- Takes the torque of a holding brake's friction disc into the motor shaft, while the disc slides freely along it.
- Datum: a shoulder on the shaft; the hub sits against it.
- Shaft: seat 18.03 mm, key 5 mm wide with its top 11 mm from the axis. A retaining-ring groove begins 12 mm from the shoulder.
- Disc: resin-bound, square hole 26 D9 with 3 mm corner radii. Its 5 mm web lies 5.5 to 10.6 mm from the shoulder, and it is put on from the ring's end.
- The brake's armature, with a 25 mm bore, begins 14 mm from the shoulder; do not touch it.
- Torque: up to 5.9 N m, either way, before the brake slips.
- Dry, up to 130 °C.
- 5,000 a year.

Bright C45 square bar to h9 already has the flats that a 26 D9 disc slides on, so nobody has to mill them. The bar is sawn, and turning makes the ends and corners. Only the four small bevels that lead the disc onto the flats are milled: a turned cone deep enough to reach the middle of each flat would cut into the ends of the flats, where they drive the disc.

The corners are turned to 33 mm. The disc's rounded corners reach 17.2 mm from the axis and the hub's only 16.5 mm, so the flats alone drive. Over the 5 mm web their edge pressure is about 9 MPa at 5.9 N m, mild for a resin disc.

At 12 mm long the hub fills the space between shoulder and ring, carries the whole web, and ends 2 mm short of the armature. A 0.8 mm lead-in on flats and corners helps the disc on.

The bore is ground to 18 mm for a 0.03 mm press fit, which stops the hub rocking on its key. The broached keyway reaches 11.3 mm and clears the key's top by 0.3 mm.

CAD program (build123d, mm):

```python
"""Brake hub. Flats and corners have a lead-in at the end that enters the disc."""

from build123d import *

SQUARE = 26
SQUARE_D = 33
SQUARE_L = 12
SQUARE_BORE = 18
SQUARE_LEAD_IN = 0.8
HUB_KEY = (5, 5, 10)
HUB_KEYWAY = 11.3
FOOTED = (Align.CENTER, Align.CENTER, Align.MIN)


def outline(points, plane=Plane.XY):
    """A closed outline; a third number rounds that corner."""
    with BuildSketch(plane) as sketch:
        Polygon(*[p[:2] for p in points], align=None)
        for x, y, *r in points:
            if r:
                fillet(sketch.vertices().sort_by_distance((x, y, 0))[0], r[0])
    return sketch.sketch


def section(points):
    """Half a section, radius and Z, to revolve about the axis."""
    return outline(points, Plane.XZ)


r, bore, lead_in = SQUARE_D / 2, SQUARE_BORE / 2, SQUARE_LEAD_IN
with BuildPart() as hub:
    Box(SQUARE, SQUARE, SQUARE_L, rotation=(0, 0, 45), align=FOOTED)
    chamfer(hub.edges().group_by(Axis.Z)[-1], lead_in)
    revolve(section([(bore + 0.15, 0), (r - lead_in, 0), (r, lead_in), (r, SQUARE_L - lead_in), (r - lead_in, SQUARE_L), (bore + 0.15, SQUARE_L),
                     (bore, SQUARE_L - 0.15), (bore, 0.15)]), Axis.Z, mode=Mode.INTERSECT)
    Box(HUB_KEYWAY, HUB_KEY[0], SQUARE_L, align=(Align.MIN, Align.CENTER, Align.MIN), mode=Mode.SUBTRACT)

result = hub.part
```
